- Inside a small hydro turbine's casing everything is wet with spray. The bearing at the coupling end hangs below deck level; this part keeps the spray off it from below.
- Distances along the shaft count from the middle of the runner's chamber, heights from the shaft's axis.
- The bearing housing and its covers' flanges are 276 mm in diameter and reach from 295 to 440 mm. They lift out upward with the shaft and stand on the decks, so this part carries none of their load.
- It joins four pieces: a seal ring of 330 mm diameter with its face at 275 mm; a wall with its outer face at 448 mm, cut out to a radius of 158 mm; and a deck edge 158 mm to each side, with its top 10 mm below the axis.
- Drips and lost grease must run off into the casing, and air must get in there.
- 40 a year.

The bearing needs a dry place below deck level that stays open at the top. A rolled half shell gives that from one strip. It is laser-cut from 8 mm S235, rolled, welded in and painted with the casing.

The outer radius is 158 mm, to fit the wall's cut-out and the deck edges. That leaves 150 mm inside, so the housing has 12 mm of air all round and lifts straight out. The shell stops 10 mm below the axis, level with the decks, so the housing's feet can pass over its edges. It is 173 mm long, from the seal ring's face to the wall's outer face.

A 20 mm hole at the lowest point, 25 mm from the seal ring, drains the shell into the casing. The outer end is open to the station, so the same hole lets air in. But the shell lies level, and what drips from the outer cover's flange lands 8 mm from the edge: with a plain end it could run out into the station instead of the casing. So that end has a lip, a 5 mm plate of S235 welded tight across the bottom, flush with the wall's outer face. With a straight top 6 mm above the lowest point it is 84 mm wide, and stays 6 mm below the housing.

The part in build123d (millimetres):

```python
"""Front trough. z = 0 is the seal ring's face, 275 mm from the middle of the runner's chamber; Z runs outward along the shaft's axis, and Y is up."""

from math import asin, degrees
from build123d import *

FRONT_Y = -448
DECK_TOP = 870
AXIS_Z = 880
TROUGH_R, TROUGH_T = 158, 8
END_LIP_H, END_LIP_T = 6, 5
DRAIN_D = 20
DRAIN_AT = 25
TROUGH_DIP = degrees(asin((AXIS_Z - DECK_TOP) / (TROUGH_R - TROUGH_T)))
SEAL_RING_L = 55
HOOD_W = 460
HOOD_SIDE_T = 10
OPENING_Y = HOOD_W / 2 - HOOD_SIDE_T
SEAL_RING_END = OPENING_Y + SEAL_RING_L
UP_FROM = (Align.CENTER, Align.CENTER, Align.MIN)


def sector(inner, outer, start, end, corner=0):
    """A sketch of part of a ring, between two angles."""
    with BuildSketch() as sketch:
        with BuildLine():
            arcs = [CenterArc((0, 0), r, start, end - start) for r in (inner, outer)]
            Line(arcs[0] @ 0, arcs[1] @ 0)
            Line(arcs[0] @ 1, arcs[1] @ 1)
        make_face()
        if corner:
            fillet(sketch.vertices(), corner)
    return sketch.sketch


def rounds(places, d, start, end, plane=Plane.XY, mode=Mode.ADD):
    """Cylinders at places on a plane, from start to end along its normal."""
    with Locations(*[plane.location * Pos(x, y, min(start, end)) for x, y in places]):
        Cylinder(d / 2, abs(end - start), align=UP_FROM, mode=mode)


def holes(places, d, start, end, plane=Plane.XY):
    rounds(places, d, start, end, plane, Mode.SUBTRACT)


FROM_ABOVE = Plane.ZX  # places are (z, x), depths run along Y
length = -FRONT_Y - SEAL_RING_END

with BuildPart() as shell:
    extrude(sector(TROUGH_R - TROUGH_T, TROUGH_R, 180 + TROUGH_DIP, 360 - TROUGH_DIP), length)
    with BuildSketch(Plane.XY.offset(length - END_LIP_T)):  # a lip across the bottom keeps the drips from running out; it reaches into the shell, to be one with it
        Circle(TROUGH_R - TROUGH_T / 2)
        with Locations((0, END_LIP_H + TROUGH_T - TROUGH_R)):
            Rectangle(2 * TROUGH_R, TROUGH_R, align=(Align.CENTER, Align.MAX), mode=Mode.INTERSECT)
    extrude(amount=END_LIP_T)
    holes([(DRAIN_AT, 0)], DRAIN_D, -TROUGH_R, 0, FROM_ABOVE)  # drains it and lets air into the casing

result = shell.part
```
